- Fixed guard over a turning street-sweeper brush. It keeps kerbs, posts and string off the drive disc beneath.
- Datum: the brush axis and the guard's top face.
- Above: a steel foot 98 mm square, under the gear motor. Four M5 screws on a 60 mm circle, at 45° to the foot's sides, pass up through guard and foot into the motor. The foot has four 8 mm drain holes on a 70 x 70 mm square.
- Through the middle: a turning shaft 25 mm thick. A hub 44 mm across begins 6 mm below the datum.
- Below: the drive disc, 298 mm across, its top 29 mm down.
- On two of each machine's four guards, a spray nozzle with an M6 stud 7 mm long stands 137 mm from the axis, on a diagonal of the foot.
- Load: 100 N up or down at the rim.
- Water, salt, knocks. 800 a year.

A flat disc covers the drive disc if it is a little larger, so I make it 300 mm across. It is laser-cut from 4 mm S235 and painted. Its underside stays 2 mm over the hub and 25 mm over the drive disc.

The 40.3 mm centre hole clears the shaft. Four 5.5 mm holes take the motor's screws, and four of 8 mm continue the foot's drains. An M6 thread for the nozzle is cut near the rim in every disc, so one piece serves all four brushes.

Six windows between 84 and 124 mm from the axis save about 0.3 kg. They start outside the foot, whose corners reach 69 mm. The bridges between them are 58 mm wide at their narrowest. If one bridge took the whole 100 N, it would see 100 x 66 mm = 6.6 N m, or 43 MPa.

The part in CadQuery (millimetres):

```python
"""Guard disc. z = 0 is its underside; the datum, its top face, is at z = 4."""

import math
import cadquery as cq

SIDES = (1, -1)  # both sides of the middle
CLEAR = {3: 3.4, 4: 4.5, 5: 5.5, 6: 6.6, 8: 9, 10: 11, 12: 13}  # clearance holes by thread


def sin(angle):
    return math.sin(math.radians(angle))


def cos(angle):
    return math.cos(math.radians(angle))


def grid(x, y, centre=(0, 0)):
    """The four corners of a hole pattern, x by y."""
    return [(centre[0] + i * x / 2, centre[1] + j * y / 2) for i in SIDES for j in SIDES]


def circle(d, count, start=0, centre=(0, 0)):
    """Points on a pitch circle."""
    return [(centre[0] + d / 2 * cos(start + 360 * k / count), centre[1] + d / 2 * sin(start + 360 * k / count)) for k in range(count)]


MOTOR_SCREWS = circle(60, 4, 45)
MOTOR_PILOT = 40
DISC_D = 300
DISC_T = 4
GUARD_WINDOWS = 6
DRAIN = 8
BOX_DRAINS = grid(70, 70)
DISC_NOZZLE = (137, 135)

opening = (
    cq.Workplane("XY")
    .polyline([(84, -15), (124, -24), (124, 24), (84, 15)])
    .close()
    .extrude(DISC_T)
    .edges("|Z")
    .fillet(4)
)

result = (
    cq.Workplane("XY")
    .circle(DISC_D / 2)
    .extrude(DISC_T)
    .faces(">Z")
    .workplane(origin=(0, 0, DISC_T))
    .hole(MOTOR_PILOT + 0.3)
    .pushPoints(MOTOR_SCREWS)
    .hole(CLEAR[5])
    .pushPoints(BOX_DRAINS)
    .hole(DRAIN)
    .pushPoints(circle(2 * DISC_NOZZLE[0], 1, DISC_NOZZLE[1]))
    .hole(6)
)

for k in range(GUARD_WINDOWS):
    result = result.cut(opening.rotate((0, 0, 0), (0, 0, 1), 360 * k / GUARD_WINDOWS + 20))
```
